Rain and dust must stay out of an outdoor gland (IP66, -60 to +80 °C) where a round cable of 9 to 14 mm enters, and this seal, needed 20,000 times a year, closes that gap when a nut is tightened. It sits in a smooth 20.5 mm chamber on a flat washer of 14.5 mm bore; facing the washer is a metal nose, 20.3 mm across, with a conical seat that opens at 18.7 mm and narrows at 30° to the axis to 14.5 mm, and the nose's edge can close from 6.5 to 2.0 mm above the washer.

The largest cable sets the bore: 14.3 mm lets 14 mm through. The smallest sets the volume. With the nose fully closed on a 9 mm cable the room is about 1,090 mm³, and this shape holds about 1,210 mm³, so it fills the gap with 11% to spare.

Most of that rubber is a band, 20.4 mm across and 6.2 mm long, that slides into the chamber. Ahead of it a tapered nose, 18.7 down to 14.9 mm, fits the metal seat, which steers the rubber inward. The step between them rests on the seat's rim. A shallow groove runs round the band's waist.

The wall is 3.05 mm, thicker than the 2.75 mm gap left beside a 9 mm cable at either end, which helps keep the rubber from creeping out.

I choose silicone for the cold and compression mould it with the parting line at an end face, away from the sealing surfaces.

The model, in CadQuery:

```python
"""Outer seal."""

from math import radians, tan
import cadquery as cq

FUNNEL_ANGLE = radians(30)  # of the metal seat and the rubber's taper, to the axis
FUNNEL_SLOPE = tan(FUNNEL_ANGLE)
SLEEVE_SEAT_D = 18.7
OUTER_SEAL_D, OUTER_SEAL_BORE, OUTER_SEAL_BAND, WAIST_R = 20.4, 14.3, 6.2, 0.5
OUTER_SEAL_TIP = 14.9  # the rubber's nose lies in the seat of the sleeve, the metal part that faces the washer
OUTER_SEAL_LENGTH = OUTER_SEAL_BAND + (SLEEVE_SEAT_D - OUTER_SEAL_TIP) / 2 / FUNNEL_SLOPE
OUTER_SEAL_OUTSIDE = [(OUTER_SEAL_D, 0), (OUTER_SEAL_D, OUTER_SEAL_BAND), (SLEEVE_SEAT_D, OUTER_SEAL_BAND), (OUTER_SEAL_TIP, OUTER_SEAL_LENGTH)]


def section(outline, back_to=0):
    """The half section between an outline and the axis, or another diameter."""
    points = [(back_to, outline[0][1]), *outline, (back_to, outline[-1][1])]
    return cq.Workplane("XZ").polyline([(d / 2, z) for d, z in points]).close()


seal = section(OUTER_SEAL_OUTSIDE, OUTER_SEAL_BORE).revolve(360, (0, 0, 0), (0, 1, 0))
waist = (
    cq.Workplane("XZ")
    .moveTo(OUTER_SEAL_D / 2, OUTER_SEAL_BAND / 2)
    .circle(WAIST_R)
    .revolve(360, (0, 0, 0), (0, 1, 0))
)

result = seal.cut(waist)
```
